- Job: one of four uprights on a ground stand. Each holds one side peg of a parked drone.
- Datum: top of the stand's base, on the peg's centreline.
- Peg: 10 mm diameter, horizontal, axis 154 mm above the datum. It has a 14 mm head.
- Foot: bolts to the end face of a cross plate, 70 mm wide and 10 mm high, standing on the datum. Two M5 threads lie 26 mm either side of centre, 5 mm up.
- Room: 11 mm between that end face and the underside of the peg's head.
- Load: 90 N down, 180 N if only two pegs carry, and a 100 N sideways shove at the peg.
- The pegs stand in two rows, 194 mm apart. The drone must not tip about either row, yet must lift out freely, upward and forward.
- Outdoor use; 400 a year.

The upright is flat and everything on it lies in one plane, so I laser-cut it from 10 mm 6061 plate, which fits the 11 mm space, then drill and paint it.

It tapers from 70 mm at the foot to 30 mm at the top. A triangular window leaves two legs about 16 mm wide. The 100 N shove bends them most near the foot: 13.4 N m over 523 mm³ is 26 MPa, so the window costs nothing that matters.

The notch does the real work. It is 10.6 mm wide for the 10 mm peg and leans 20° forward. If the drone starts to tip about one row, the other pegs rise straight up and meet the notch's rear wall within 2 mm. Lifted along the lean, they slide out. The horn behind the notch is the wider one, since it takes that push. Two 5.5 mm holes match the cross plate's threads.

The model, in build123d:

```python
"""A-frame."""

from functools import cache
from build123d import *

CLEAR = {3: 3.4, 4: 4.5, 5: 5.5, 6: 6.6, 8: 8.4}  # clearance holes for metric screws, by size
BODY_Z = 226
PEG_D = 10
PEG_Z = -24
CRADLE_TOP = 48
CROSS_W = 70
CROSS_T = 10
A_FRAME_T = 10
A_FRAME_LEG = 17
A_FRAME_BOLTS = (-26, 26)
NOTCH_LEAN, NOTCH_PLAY = 20, 0.6  # the notches lean forward, so the aircraft cannot tip about one pair of pegs
DOWN = (Align.CENTER, Align.CENTER, Align.MAX)


def hole(places, d, depth, above=0.0):
    """Holes that go down from each place."""
    with Locations(*[(p if isinstance(p, Location) else Pos(*p)) * Pos(0, 0, above) for p in places]):
        Cylinder(d / 2, depth + above, align=DOWN, mode=Mode.SUBTRACT)


PEG_HEIGHT = BODY_Z + PEG_Z - CRADLE_TOP


@cache
def make_a_frame():
    """A peg lies in its notch. Drawn lying flat: y points up from the datum, x aft, and z = 0 is the middle of the plate's thickness."""
    foot, top = CROSS_W / 2, 15
    with BuildPart() as frame:
        with BuildSketch() as side:
            Polygon((-foot, 0), (foot, 0), (foot, CROSS_T), (top, PEG_HEIGHT + 10), (-top, PEG_HEIGHT + 10), (-foot, CROSS_T), align=None)
            fillet(side.vertices().group_by(Axis.Y)[-1], 3)
            Polygon((A_FRAME_LEG - foot, 20), (foot - A_FRAME_LEG, 20), (2, PEG_HEIGHT - 22), (-2, PEG_HEIGHT - 22), align=None, mode=Mode.SUBTRACT)
            with Locations(Pos(0, PEG_HEIGHT + NOTCH_PLAY / 2) * Rot(0, 0, NOTCH_LEAN) * Pos(0, 10)):
                SlotCenterToCenter(20, PEG_D + NOTCH_PLAY, 90, mode=Mode.SUBTRACT)
        extrude(amount=A_FRAME_T / 2, both=True)
        hole([(y, CROSS_T / 2, A_FRAME_T / 2) for y in A_FRAME_BOLTS], CLEAR[5], A_FRAME_T)
    return frame.part


result = make_a_frame()
```
